Under a spray machine's arm, a box tube of 100 × 60 mm ends on a foot plate of 120 × 300 mm, to which a 68 kg head is latched. This part lies on one of the tube's 60 mm faces and ties the foot to it. Above the foot, the tube has sleeves for M10 through bolts at 35 and 205 mm. A latch clamp with a 40 × 92 mm base sits with its middle 80 mm above the foot, on two M5 screws 76 mm apart, and pulls with up to 3.4 kN. The foot is of stainless steel 304 and is faced after welding. Its seals reach 126 mm to each side and need it held flat. Both sides of the tube are served: 120 pieces a year.

The foot is five times as wide as the tube's face, and its outer seals would leak if its ends bent away. So the plate is a trapezium: 290 mm wide along the foot, which it supports to within 5 mm of each end, and 48 mm at the top, where it lies on the flat of the tube between the rounded corners.

It is 230 mm high, cut by laser from 5 mm mild steel and welded along its lower edge, with 309L filler because the foot is stainless. The first 15 mm of each side run straight up, to give the weld a full corner. At the clamp's height the plate is still more than 190 mm wide, so the 92 mm base rests on it fully.

Two 11 mm holes take the M10 bolts through the tube, 170 mm apart. The latch's two holes are tapped M5 in the plate itself, so no nuts are needed.

The model, in CadQuery:

```python
"""Flare plate. Its lower edge, on the foot, is x = 0, and heights above the foot run toward -X; z = 0 lies on the tube.

FOOT_X, CLAMP_X and ADAPTER_BOLTS count from a point 200 below the foot's upper face.
"""

import cadquery as cq

CLEAR = {3: 3.4, 4: 4.5, 5: 5.5, 6: 6.6, 8: 9, 10: 11, 12: 13.5, 16: 17.5}
FOOT_X = -200
FOOT_SIZE = (120, 300)
FLARE_L, FLARE_T, ADAPTER_BOLTS = 230, 5, (FOOT_X - 205, FOOT_X - 35)
CLAMP_X = FOOT_X - 80
CLAMP_SCREWS = (-38, 38)

half = FOOT_SIZE[1] / 2 - 5
plate = (
    cq.Workplane("XY")
    .polyline([(0, -half), (0, half), (-15, half), (-FLARE_L, 24), (-FLARE_L, -24), (-15, -half)])
    .close()
    .extrude(FLARE_T)
    .edges("|Z and (not >X)")
    .fillet(5)
    .faces(">Z")
    .workplane(origin=(0, 0, 0))
    .pushPoints([(CLAMP_X - FOOT_X, y) for y in CLAMP_SCREWS])
    .hole(5)
    .pushPoints([(x - FOOT_X, 0) for x in ADAPTER_BOLTS])
    .hole(CLEAR[10])
)

result = plate
```
